Each end of a door handle is a hollow elbow, screwed down by a bolt at its bottom. Your part closes the elbow's open outer side, looks like one piece with it, and pulls off by hand when the bolt needs tightening.

Datum: the centre of the elbow's foot, z along the bolt, x toward the handle's middle.
- The elbow is a 36 mm round. Its straight foot narrows by 1 degree for draft, to 35 mm at z = 0. Its middle line rises 28 mm, then bends 90 degrees at 32 mm radius toward x.
- It is open outside that middle line. In the foot, the opening's edge leans back to x = -1 at z = 0. Past the bend, the opening ends on a slant from x = 32, z = 60 toward x = 62, z = 110.
- On the z axis stands a boss, 17 mm across and 40 mm high. In its 12.6 mm bore an O-ring 10 x 1.5 mm lies on a shoulder at z = 33; below it the bore is about 11 mm. The bolt head ends at z = 9.

It sees knocks, hands and wiping at room temperature. 1,600 a year.

A curved shell with a peg inside, in 1,600 equal pieces a year, suits injection moulding. ABS is tough enough for knocks and takes its colour in the material.

The shell is 2 mm thick and follows the elbow's 36 mm round, ending on the opening's edges. The outside of its straight foot narrows by 1 degree to 35 mm at z = 0, as the elbow's does. A foot that widened by 1 degree would stand 2 x 28 x tan 1° = 1.0 mm proud along both edges there, and the two wouldn't look like one piece. So the mould parts at z = 28 and the foot is drawn downward from there, though a faint line may show round the cap at that height. The inside of the foot widens by 0.5 degrees for draft, which leaves 17.5 - 16.2 = 1.3 mm of wall at the bottom.

The O-ring holds the cap. A 10.2 mm peg runs down the z axis and passes through it. Between peg and bore there is (12.6 - 10.2) / 2 = 1.2 mm for a 1.5 mm ring, a squeeze of 20%. That grips, yet lets go by hand, and no plastic hook can break.

The peg's tip is narrower, to find the ring, and ends at z = 28, well above the bolt. The peg is hollow, with about 2 mm of wall where it meets the shell, so no solid lump sinks the outer face, though a faint mark may show where the walls meet.

CAD program (FreeCAD, mm):

```python
"""Handle cap."""

import FreeCAD as App
import Part
from FreeCAD import Vector
from math import cos, radians, sin, tan

ELBOW_R = 18
ELBOW_RISE = 28
ELBOW_BEND = 32
COLLAR = 22
CAP_WALL = 2
ELBOW_H = ELBOW_RISE + ELBOW_BEND
ELBOW_END = ELBOW_BEND + COLLAR
PEG_D = 10.2
PEG_GRIP = 3
RING_SEAT = 33
DRAFT = 1
Y = Vector(0, 1, 0)
Z = Vector(0, 0, 1)


def turned(profile):
    """A half section of (r, z), revolved about z."""
    points = [Vector(r, 0, z) for r, z in profile]
    face = Part.Face(Part.makePolygon(points + points[:1]))
    return face.revolve(Vector(0, 0, 0), Z, 360)


def elbow_body(radius, lean, end=ELBOW_END):
    """The handle's bend as a solid rod; lean widens its root, for draft."""
    root = Part.makeCone(radius + lean * ELBOW_RISE * tan(radians(DRAFT)), radius, ELBOW_RISE)
    circle = Part.Circle(Vector(0, 0, ELBOW_RISE), Z, radius)
    disc = Part.Face(Part.Wire(circle.toShape()))
    bend = disc.revolve(Vector(ELBOW_BEND, 0, ELBOW_RISE), Y, 90)
    collar = Part.makeCylinder(radius, end - ELBOW_BEND)
    collar.Placement = App.Placement(Vector(ELBOW_BEND, 0, ELBOW_H), App.Rotation(Y, 90))
    return root.multiFuse([bend, collar]).removeSplitter()


def cap_side(*beyond):
    """The room outside the bend's middle line, closed by the given corners."""
    depth = 60
    start = Vector(0, -depth, ELBOW_RISE)
    middle = Vector(ELBOW_BEND * (1 - cos(radians(45))), -depth, ELBOW_RISE + ELBOW_BEND * sin(radians(45)))
    stop = Vector(ELBOW_BEND, -depth, ELBOW_H)
    corners = [Vector(x, -depth, z) for x, z in (*beyond, (-60, 110), (-60, 0), (-1, 0))]
    arc = Part.Arc(start, middle, stop).toShape()
    lines = Part.makePolygon([stop] + corners + [start])
    face = Part.Face(Part.Wire([arc] + lines.Edges))
    return face.extrude(Y * (2 * depth))


CAP_TIP = (ELBOW_BEND + 30, 110)

r, tip, root = PEG_D / 2, RING_SEAT - 5, ELBOW_H + 15  # the peg passes through the O-ring in the elbow's boss
peg = turned([(r - 1.3, tip), (r - 0.5, tip), (r, RING_SEAT - 1), (r, RING_SEAT + PEG_GRIP - 1), (r + 0.6, root), (r - 1.8, root)])
peg = peg.common(elbow_body(ELBOW_R - CAP_WALL / 2, 1))
# The foot narrows outside, as the elbow's does, and widens inside; the mould parts at ELBOW_RISE
shell = elbow_body(ELBOW_R, -1).cut(elbow_body(ELBOW_R - CAP_WALL, 0.5)).common(cap_side(CAP_TIP))

result = peg.fuse(shell).removeSplitter()
Part.show(result)
```
